- Side plate of the mast that carries a robot's lifting arm and its servo.
- Datum: the servo's output axis; x forward, y up, in the plate's plane.
- Servo: body 40.4 by 20, its middle at x −10.1, passing through the plate. Its ears lie on the outer face, with M4 holes at 49.5 by 10 about the body's middle.
- Arm axle: a fixed M4 screw at (0, 44). A pinion on the servo drives a gear on this axle, so the distance matters. The pinion's far end has a 6 mm journal, which runs in a 6.1 hole drilled in the mast's opposite plate, 44 below the axle.
- M4 screws to the foot at (±8, −20) and to the cap at (±8, 92). Link pivot, M4, at (0, 92).
- The deck is at y −45; the foot's rounded bend rises 3.1 above it. The control hub begins at x −55.
- Servo stall 2 N m; 167 N between the gears.
- Pupils add parts with M4 screws on an 8 mm grid.
- 300 a year.

The servo's body is wider than a slim mast, and that shapes the plate. Three columns of grid holes need only 24 of width, but the servo's window is 41 by 20.6 and would leave such a plate only a strip of 1.6 at its front edge. Round the window the plate therefore widens to 58 by 32. This leaves 5.7 above and below, and 8.5 at each end. The ear holes sit in the middle of those end strips, with 2 of metal on either side.

The plate runs from y −40 to 96, so it clears the foot's bend and takes in the pivot row. It is flat 5052-H32, 1.52 thick, laser-cut and powder-coated.

Most holes are 4.4, which takes an M4 screw with the coat on. The axle hole is different: it is drilled to 4.1 in a jig and kept free of powder, so the screw has 0.1 of play instead of 0.4. The servo can still shift in its 4.4 ear holes, so its screws are tightened only once the pinion's journal sits in the opposite plate. Together these keep the gears at their distance. Grid holes stop short of the servo.

The model, in build123d:

```python
"""Right upright."""

from build123d import *

GRID = 8
HOLE = 4.4  # takes an M4 screw with the powder coat on
SHEET = 1.52
PIVOT_HOLE = 4.1
DECK_Z = 49
SERVO_L = 40.4
SERVO_W = 20
SERVO_MID = -10.1
EAR_PITCH = (49.5, 10)
SERVO_WINDOW = (SERVO_L + 0.6, SERVO_W + 0.6)
EAR_HOLES = [(SERVO_MID + i * EAR_PITCH[0] / 2, j * EAR_PITCH[1] / 2) for i in (-1, 1) for j in (-1, 1)]
MAST_W = 3 * GRID
BRACKET_ROW = 9
MAST_ROWS = 17
PIVOT_ROW = 10
ROW_Z = [DECK_Z + BRACKET_ROW + row * GRID for row in range(MAST_ROWS)]
CROSS_L, CROSS_H = 58, 32
SLEEVE_HOLE = 6.1
MODULE = 1
GEAR_TEETH, PINION_TEETH = 64, 24
PIVOT_Z = ROW_Z[PIVOT_ROW]
PINION_Z = PIVOT_Z - MODULE * (GEAR_TEETH + PINION_TEETH) / 2
with_window = True

rows, axle = [z - PINION_Z for z in ROW_Z], (0, PIVOT_Z - PINION_Z)
grid = [(i * GRID, y) for i in (-1, 0, 1) for y in rows if abs(y) > (CROSS_H / 2 if with_window else GRID)]
with BuildPart() as plate:
    with BuildSketch() as outline:
        with Locations((0, (rows[0] + rows[-1]) / 2)):
            Rectangle(MAST_W, MAST_ROWS * GRID)
        if with_window:
            with Locations((SERVO_MID, 0)):
                Rectangle(CROSS_L, CROSS_H)
        fillet(outline.vertices(), 1.5)
        with Locations(*[at for at in grid if at != axle]):
            Circle(HOLE / 2, mode=Mode.SUBTRACT)
        with Locations(axle):
            Circle(PIVOT_HOLE / 2, mode=Mode.SUBTRACT)
        if with_window:  # standard servo: case 40.4 x 20, ear holes on 49.5 x 10
            with Locations((SERVO_MID, 0)):
                RectangleRounded(*SERVO_WINDOW, 0.8, mode=Mode.SUBTRACT)
            with Locations(*EAR_HOLES):
                Circle(HOLE / 2, mode=Mode.SUBTRACT)
        else:
            Circle(SLEEVE_HOLE / 2, mode=Mode.SUBTRACT)
    extrude(amount=SHEET)

result = plate.part
```
